Between the cast base of a mower's sensor head and the finned heat sink screwed beneath it, heat has to cross a joint that is neither flat nor smooth: one face is a casting, the other an extrusion. The heat sink's face is 44 x 86 mm. Two M3 screws pass through the joint on its long centreline, 37 mm to either side of the middle, and pull the faces together. About 3 W normally cross here, and never more than the 10 W that the computer above gives off. The joint sits outdoors, on the underside of the head and above the shell of a machine that is hosed down, and no water may reach the screw holes in the base. 500 are wanted a year.

Paste would fill the joint but would not seal it against a hose. A soft sheet does both, so I choose filled silicone of 3 W/mK, cut on a steel-rule die.

It covers the heat sink's whole face, 44 x 86 mm, with 1 mm corners. The thickness is 1 mm, and the screws squeeze it to about 0.8 mm, which takes up the unevenness of both faces. Even if all 10 W crossed here, the drop would be 10 x 0.0008 / (3 x 0.00378) = 0.7 K, so a thinner pad would gain nothing worth having and would bridge less.

Two holes of 3.4 mm pass the M3 screws closely. The squeezed silicone round them keeps water from creeping along the joint and up into the head.

The part in OpenSCAD (millimetres):

```openscad
// Thermal pad.

$fn = 96;

SIDES = [-1, 1];
CLEAR = 3.4;  // clearance hole for M3 screws
GASKET_T = 1;
SINK_L = 44;
SINK_W = 86;
SINK_SCREW_Y = 37;
CORNER_R = 1;
eps = 0.01;

module oblong(length, width, r) {
    offset(r) square([length - 2 * r, width - 2 * r], center = true);
}

difference() {
    linear_extrude(GASKET_T) oblong(SINK_L, SINK_W, CORNER_R);
    for (side = SIDES)
        translate([0, side * SINK_SCREW_Y, -eps])
            cylinder(d = CLEAR, h = GASKET_T + 2 * eps);
}
```
